Right-hand rail of a tray for one 3.5-inch drive. It also holds the front handle shut.

- Axes (mm): x right from the tray's centreline, y back from its front, z up from the handle's mid-height.
- Drive: side at x 50.8, connector end at y 163.2; 6-32 flat-head screws at y 33.1 and 134.7, z 6.3.
- Bay groove: z −10 to 11.5, wall at x 54.75.
- Handle's latch: a sprung nose 6 high at z 0, reaching x 52.7. Catch face y 4.0, 30° ramp behind. It can sag 1 mm.
- The latch's flat back is at y 2.5, out to x 50.7 and z ±12.3; overtravel 0.5 at most.
- Latch load: 50 N, forward or back.
- Cross member: face at x 51, M2 countersunk screws at y 11.2, z ±6.5.
- Leaf spring: curls round an 18.4 × 1.3 bar at y 27, z −2.3.
- Indoors, UL 94 V-0; 200,000 a year.

Besides guiding the drive, this rail must catch a nose and stop a handle, both at 50 N. PC-ABS V0 is moulded in a plain two-plate tool that opens across the 3.2 mm thickness, so every hole runs that way.

The catch is a window 6.4 mm high, its front edge 0.1 mm ahead of the nose's face. Chamfers of 1.3 mm widen its mouth to 9 mm and lift a sagging handle to height. The strap in front is 2.6 mm deep: 50 × 9 / 8 = 56 N·mm on about 3 mm³ gives 19 MPa.

A lug 2.8 mm thick and 5 mm high stands 0.4 mm behind the latch's back. Loaded at its very tip, 4.5 mm out, its root sees 35 MPa.

At 21 mm the rail has 0.25 mm of room above and below in its groove. The slits at the rear, a second pair of drive holes and a rear leaf seat are spare.

CAD program (CadQuery, mm):

```python
"""Latch rail. The part's x = 0 is the middle of its thickness, at the brief's x 52.6; y and z are the brief's."""

from math import cos, radians, sin, tan
import cadquery as cq

DRAFT = 1
DRIVE_W, DRIVE_PLAY, HOLE_PITCH = 101.6, 0.2, 101.6
INNER = DRIVE_W / 2 + DRIVE_PLAY
RAIL_T, RAIL_END, RAIL_EDGE = 3.2, 165.7, 0.4
HINGE_RAIL_H, LATCH_RAIL_H = 22.5, 21  # unlike heights key the tray in its bay
RAIL_TOP = HINGE_RAIL_H / 2
HOLE_SETS, HOLE_Z, HOLE_D = (19.9, 33.1), 6.3, 3.9
SINK_D, SINK_LAND, SINK_ANGLE = 7, 0.3, 82
DRIVE_HOLES = [(y + step, HOLE_Z) for y in HOLE_SETS for step in (0, HOLE_PITCH)]
LIP_T, LIP_REACH, LIP_R = 1.7, 2.6, 0.5
SLOT_Y, SLOT_W, PINHOLE_Y, PINHOLE_D = 154.3, 1.7, 158.8, 1.2
SEAT_YS, SEAT_L, SEAT_H = (27, 137.3), 23.4, 7
BRIDGE_L, LEDGE_L, LEDGE_T = 12.6, 18, 0.9
ANCHOR_R, BRIDGE_FRONT = 0.65, -4.2  # the bar that the leaf hooks over, and room for its tail
LATCH_RAIL_FRONT, LATCH_SEAT_Z = 1.3, -2.3
LATCH_SLOT_Z, LATCH_SLOT_H, SLOT_FOOT_W, SLOT_FOOT_H = 2.5, 12, 2.7, 3.5
SLITS, SLIT_H = ((156.5, -0.3), (161.3, 6.1)), 1.8  # y and z of each slit's root
TONGUE_Z = (SLITS[0][1] + SLITS[1][1]) / 2
CREASE_W, CREASE_DEPTH = 1, 0.6
CATCH_Y, CATCH_L, CATCH_H, CATCH_LEAD = 3.9, 4.4, 6.4, 0.5  # window that the latch's nose enters, and its lead-in
FUNNEL = 1.3  # the window's mouth lifts the lever's end to its height
MOUTH_H = CATCH_H + 2 * FUNNEL
LUG_X, LUG_Z, LUG_T, LUG_H, OVER_TRAVEL = 46.5, 8.3, 2.8, 5, 0.4  # stops the shut lever a little past the catch
SCREW_CLEAR, SCREW_SINK_D = 2.4, 4.2
SCREW_Y = 11.2
LATCH_SCREW_Z = 6.5
RIM_BACK = 2.5
RAMP = 30
LEAF_R = 14
LEAF_SLOPE = 38
LEAF_FLANK = 0.4
ANCHOR_AT = (LEAF_R - ANCHOR_R) * sin(radians(LEAF_SLOPE)) + LEAF_FLANK * cos(radians(LEAF_SLOPE))
CUT_REACH = RAIL_T + LIP_REACH
CUT_FLARE = CUT_REACH * tan(radians(DRAFT))


def span(x, u0, u1, height, v=0):
    """A rectangle from u0 to u1, centred on v, in the YZ plane at x."""
    return cq.Workplane("YZ", origin=(x, (u0 + u1) / 2, v)).rect(u1 - u0, height)


def window(u0, u1, height, v=0):
    """A cutter from u0 to u1, centred on v, that widens by the draft to both sides of x = 0."""
    width = u1 - u0
    return (
        cq.Workplane("YZ", origin=(-CUT_REACH, (u0 + u1) / 2, v))
        .rect(width + 2 * CUT_FLARE, height + 2 * CUT_FLARE)
        .workplane(offset=CUT_REACH)
        .rect(width, height)
        .workplane(offset=CUT_REACH)
        .rect(width + 2 * CUT_FLARE, height + 2 * CUT_FLARE)
        .loft(ruled=True)
    )


bottom = RAIL_TOP - LATCH_RAIL_H
middle = (RAIL_TOP + bottom) / 2

rail = (
    span(0, LATCH_RAIL_FRONT, RAIL_END, LATCH_RAIL_H, middle)
    .extrude(RAIL_T / 2, taper=DRAFT)
    .union(span(0, LATCH_RAIL_FRONT, RAIL_END, LATCH_RAIL_H, middle).extrude(-RAIL_T / 2, taper=DRAFT))
    .faces(">X")
    .edges()
    .fillet(RAIL_EDGE)
)

# lip behind the drive
rail = rail.union(
    span(0, RAIL_END - LIP_T, RAIL_END, LATCH_RAIL_H, middle).extrude(-(RAIL_T / 2 + LIP_REACH), taper=DRAFT)
)
rail = rail.edges(cq.selectors.NearestToPointSelector((-RAIL_T / 2, RAIL_END - LIP_T, middle))).fillet(LIP_R)

# seats: a pocket, whose floor is a bridge between two windows
rail = rail.cut(
    cq.Workplane("XY", origin=(0, 0, LATCH_SEAT_Z))
    .pushPoints([(0, y) for y in SEAT_YS])
    .box(RAIL_T, SEAT_L, SEAT_H)
)
seat = cq.Workplane("XY", origin=(0, 0, LATCH_SEAT_Z - SEAT_H / 2))
rail = (
    rail.union(seat.moveTo(-RAIL_T / 4, SEAT_YS[1]).rect(RAIL_T / 2, BRIDGE_L).extrude(SEAT_H))
    .union(seat.moveTo(-LEDGE_T / 2, SEAT_YS[1]).rect(LEDGE_T, LEDGE_L).extrude(SEAT_H))
    .union(
        seat.moveTo(-RAIL_T / 4, SEAT_YS[0] + (BRIDGE_L / 2 + BRIDGE_FRONT) / 2)
        .rect(RAIL_T / 2, BRIDGE_L / 2 - BRIDGE_FRONT)
        .extrude(SEAT_H)
    )
    .union(  # the leaf's anchor
        seat.moveTo(ANCHOR_R, SEAT_YS[0])
        .slot2D(2 * (ANCHOR_AT + ANCHOR_R), 2 * ANCHOR_R, 90)
        .extrude(SEAT_H)
    )
)

# countersunk holes for the drive and the screws, each sunk below a short land
outer = cq.Workplane("YZ", origin=(RAIL_T / 2, 0, 0))
sunk = cq.Workplane("YZ", origin=(RAIL_T / 2 - SINK_LAND, 0, 0))
screw_holes = [(SCREW_Y, -LATCH_SCREW_Z), (SCREW_Y, LATCH_SCREW_Z)]
rail = (
    rail.copyWorkplane(outer)
    .pushPoints(DRIVE_HOLES)
    .hole(SINK_D, SINK_LAND)
    .copyWorkplane(sunk)
    .pushPoints(DRIVE_HOLES)
    .cskHole(HOLE_D, SINK_D, SINK_ANGLE, RAIL_T)
    .copyWorkplane(outer)
    .pushPoints(screw_holes)
    .hole(SCREW_SINK_D, SINK_LAND)
    .copyWorkplane(sunk)
    .pushPoints(screw_holes)
    .cskHole(SCREW_CLEAR, SCREW_SINK_D, 90, RAIL_T)
)

# lead-in for the nose
rail = rail.cut(
    cq.Workplane("XY", origin=(-RAIL_T / 2, LATCH_RAIL_FRONT, -MOUTH_H / 2))
    .polyline([(0, 0), (CATCH_LEAD, 0), (0, CATCH_LEAD / tan(radians(RAMP)))])
    .close()
    .extrude(MOUTH_H)
)

# lug behind the latch
rail = rail.union(
    span(-RAIL_T / 2, RIM_BACK + OVER_TRAVEL, RIM_BACK + OVER_TRAVEL + LUG_T, LUG_H, LUG_Z)
    .extrude(LUG_X - INNER, taper=DRAFT)
)

# catch window, slits, slot and pinhole
rail = rail.cut(window(CATCH_Y, CATCH_Y + CATCH_L, CATCH_H))
for y, z in SLITS:
    rail = rail.cut(window(y, RAIL_END + 1, SLIT_H, z))
slot_back = SLOT_Y + SLOT_W / 2
rail = rail.cut(window(SLOT_Y - SLOT_W / 2, slot_back, LATCH_SLOT_H, LATCH_SLOT_Z))
rail = rail.cut(
    window(slot_back - SLOT_FOOT_W, slot_back, SLOT_FOOT_H, LATCH_SLOT_Z + (SLOT_FOOT_H - LATCH_SLOT_H) / 2)
)
rail = rail.cut(
    cq.Workplane("YZ", origin=(-CUT_REACH, PINHOLE_Y, TONGUE_Z))
    .circle(PINHOLE_D / 2 + CUT_FLARE)
    .workplane(offset=CUT_REACH)
    .circle(PINHOLE_D / 2)
    .workplane(offset=CUT_REACH)
    .circle(PINHOLE_D / 2 + CUT_FLARE)
    .loft(ruled=True)
)

for way in (-1, 1):  # funnel of the catch window
    rail = rail.edges(
        cq.selectors.NearestToPointSelector((-RAIL_T / 2, CATCH_Y + CATCH_L / 2, way * CATCH_H / 2))
    ).chamfer(FUNNEL)

# crease at the tongue's root
rail = rail.cut(
    span(-RAIL_T / 2, SLITS[1][0], SLITS[1][0] + CREASE_W, SLITS[1][1] - SLITS[0][1], TONGUE_Z)
    .extrude(CREASE_DEPTH)
)

result = rail
```
